The touch screen of a kitchen robot sits in a sheet housing on the front of a column. Two of these parts hold the housing, one inside its top wall and one inside its bottom wall.

- The column's front is 1.2 mm stainless sheet, flat and upright.
- The housing slides over both brackets from the front. Each of its two walls has two M4 clearance holes, 95 mm apart and 11 mm in front of the column.
- Inside, the housing is 127 mm wide, and its walls run at least 21 mm straight out before they slope.
- The screws go in from outside, and nobody can reach behind them.
- Load: housing and screen, under 2 kg, and a finger's push.

With two in each machine, 600 are needed a year.

Screws that are driven blind need fixed threads, and 1.2 mm sheet is too thin to tap. An angle of 2 mm stainless, laser cut and bent once, carries two pressed-in M4 nuts in 5.4 mm holes.

The leg under the housing's wall is 18 mm deep. That gives the nuts room 11 mm out from the column, and still ends before the wall begins to slope. The other leg, 14 mm, lies on the column's front and is welded there. It spreads the load over 109 mm of thin sheet, so that a push on the screen doesn't dent it. That length also leaves 7 mm beyond each hole's centre and about 8 mm or more free at each side of the housing. The angle is symmetrical, so the same piece turned over serves the bottom wall.

CAD program (CadQuery, mm):

```python
"""Pod bracket. About the middle of its top edge on the column's front."""

import cadquery as cq

ARM_T = 2.0
CLINCH = {3: 4.2, 4: 5.4, 5: 6.4}  # holes for self-clinching nuts

COL_FRONT = -305
POD_SCREWS = [(-407, -316), (-312, -316)]

half = (POD_SCREWS[1][0] - POD_SCREWS[0][0]) / 2
screw_y = POD_SCREWS[0][1] - COL_FRONT

# Folded sheet; the bend has an inside radius of one thickness
result = (
    cq.Workplane("YZ")
    .moveTo(0, -14)
    .lineTo(0, -2 * ARM_T)
    .tangentArcPoint((-2 * ARM_T, 0), relative=False)
    .lineTo(-18, 0)
    .lineTo(-18, -ARM_T)
    .lineTo(-2 * ARM_T, -ARM_T)
    .tangentArcPoint((-ARM_T, -2 * ARM_T), relative=False)
    .lineTo(-ARM_T, -14)
    .close()
    .extrude(half + 7, both=True)
    .copyWorkplane(cq.Workplane("XY"))
    .pushPoints([(-half, screw_y), (half, screw_y)])
    .hole(CLINCH[4])
)
```
